The hub joins two folding blades to a drone's motor. Heights are from the motor's top face, on its axis.

- Motor: a centring head 16 mm in diameter and 3 mm high; four M4 threads at ±13 by ±9 mm.
- Blades: pivots at ±36 mm on the long axis, eyes 30 mm in diameter, mid-height at 18 mm. Each swings 106° either way.
- Each eye with its washers and springs fills 11.5 to 25.2 mm. A 4 mm top plate, 26 mm wide, lies above that.
- Each pivot is a 10 mm bush from 9.5 mm up through the plate, clamped by an M6 bolt whose tip comes down to 0.8 mm.

At 4,400 rpm each blade pulls 2.6 kN outward. Thrust is 160 N and torque up to 7 N m. Outdoors, in spray. 1,600 a year.

Blade pull governs: 2.6 kN a side, against only 160 N of thrust. The two pulls oppose each other, so I want one piece of metal from pivot to pivot, and I mill the hub from 6061-T6 and anodise it.

A floor 10.5 mm thick and 26 mm wide runs from pivot to pivot. A 40 x 34 mm block rises in the middle to 25.2 mm and carries the top plate, so each bush is held at both ends. The block's ends clear the blade eyes by 1 mm.

The bushes stand 2 mm deep in the floor. The lower end takes about 55 % of the pull: 1.4 kN on 10 x 2 mm is 72 MPa, well inside the alloy's strength. Below them the M6 threads have 8.5 mm.

Only the block touches the motor. The floor stands 1 mm clear, which leaves room for the bolts' tips. A 16 mm bore centres the hub on the shaft's head, and the four M4 screws sit in 8 mm counterbores.

CAD program (build123d, mm):

```python
"""Propeller hub. The motor's top face, where the brief's heights start, lies at z = 64."""

import math
from collections import namedtuple
from build123d import *

CLEAR = {2.5: 2.9, 3: 3.4, 4: 4.5, 5: 5.5, 6: 6.6}  # clearance holes, ISO 273
PITCH = {2.5: 0.45, 3: 0.5, 4: 0.7, 5: 0.8, 6: 1}  # ISO coarse threads
DRILL_POINT = 140
BELL_TOP = 64
SHAFT_HEAD = 16
PIVOT_AT = 36
HUB_W = 26
HUB_FOOT_H = 1
HUB_FLOOR = 10.5
HUB_BLOCK, HUB_BLOCK_R, HUB_BLEND = (40, 34), 8, 5.2
HUB_SCREWS = [(x, y) for x in (-13, 13) for y in (-9, 9)]
HUB_SEAT_Z = BELL_TOP + HUB_FOOT_H + HUB_FLOOR
BLADE_BUSH_D = 10
WASHER_T = 2
EYE_T = 9
BUSH_FOOT = 2  # the bushes stand so deep in the hub and reach through its plate: they take the blades' pull and the bolts' preload
DISC_FITTED = 0.85
SHIM_T = 0.5
HUB_GAP = WASHER_T + EYE_T + 2 * SHIM_T + 2 * DISC_FITTED
MIN, MID, MAX = Align.MIN, Align.CENTER, Align.MAX
UP, DOWN = (MID, MID, MIN), (MID, MID, MAX)


def tan(a):
    return math.tan(math.radians(a))


def aim(at, z_dir, x_dir=None):
    return Plane(at, x_dir=x_dir, z_dir=z_dir).location


def outline(points, plane=Plane.XY, radius=0):
    """A polygon on a plane; a third number rounds that corner, radius rounds the others."""
    with BuildSketch(plane) as shape:
        Polygon(*[p[:2] for p in points], align=None)
        for p in points:
            if r := p[2] if len(p) > 2 else radius:
                fillet(shape.vertices().sort_by_distance((p[0], p[1], 0))[0], r)
    return shape.sketch


def turned(profile):
    """Half section about Z from (diameter, z) corners."""
    return outline([(d / 2, z) for d, z in profile], Plane.XZ)


Drilling = namedtuple("Drilling", "at along d depth thread thread_depth pitch reamed", defaults=(0, 0, 0, False))


def plain(at, along, d, depth, reamed=False):
    return Drilling(at, along, d, depth, reamed=reamed)


def tapped(at, along, size, depth, pitch=None):
    pitch = pitch or PITCH[size]
    return Drilling(at, along, size - pitch, depth + 3 * pitch, size, depth, pitch)


def drill(holes):
    """Cuts drilled and tapped holes from the part that is being built."""
    for h in holes:
        tip = h.d / 2 / tan(DRILL_POINT / 2)
        mouth = [(h.thread, -1), (h.thread, h.thread_depth), (h.d, h.thread_depth)] if h.thread else [(h.d, -1)]
        section = aim(h.at, h.along) * turned([(0, -1), *mouth, (h.d, h.depth), (0, h.depth + tip)])
        revolve(section, Axis(h.at, h.along), mode=Mode.SUBTRACT)


HUB_TOP = HUB_SEAT_Z + HUB_GAP
PIVOTS = [(-PIVOT_AT, 0), (PIVOT_AT, 0)]
HUB_HOLES = ([plain((*p, HUB_TOP), (0, 0, -1), CLEAR[4], HUB_TOP - BELL_TOP + 1) for p in HUB_SCREWS]
             + [tapped((*p, HUB_SEAT_Z), (0, 0, -1), 6, HUB_FLOOR + 2) for p in PIVOTS])
HUB_COUNTERBORE = 8

with BuildPart() as hub:
    with BuildSketch(Plane.XY.offset(BELL_TOP + HUB_FOOT_H)) as floor:
        SlotCenterToCenter(2 * PIVOT_AT, HUB_W)
        RectangleRounded(*HUB_BLOCK, HUB_BLOCK_R)
        fillet([v for v in floor.vertices() if abs(v.X) < HUB_BLOCK[0] / 2 and abs(abs(v.Y) - HUB_W / 2) < 0.01], HUB_BLEND)
    extrude(amount=HUB_FLOOR)
    with BuildSketch(Plane.XY.offset(BELL_TOP)):
        RectangleRounded(*HUB_BLOCK, HUB_BLOCK_R)
    extrude(amount=HUB_TOP - BELL_TOP)
    with Locations((0, 0, BELL_TOP)):
        Cylinder(SHAFT_HEAD / 2, HUB_TOP - BELL_TOP, align=UP, mode=Mode.SUBTRACT)  # pilot on the shaft's head
    with Locations([(*p, HUB_SEAT_Z) for p in HUB_SCREWS]):
        Cylinder(HUB_COUNTERBORE / 2, HUB_GAP, align=UP, mode=Mode.SUBTRACT)
    with Locations([(*p, HUB_SEAT_Z) for p in PIVOTS]):
        Cylinder(BLADE_BUSH_D / 2, BUSH_FOOT, align=DOWN, mode=Mode.SUBTRACT)
    drill(HUB_HOLES)

result = hub.part
```
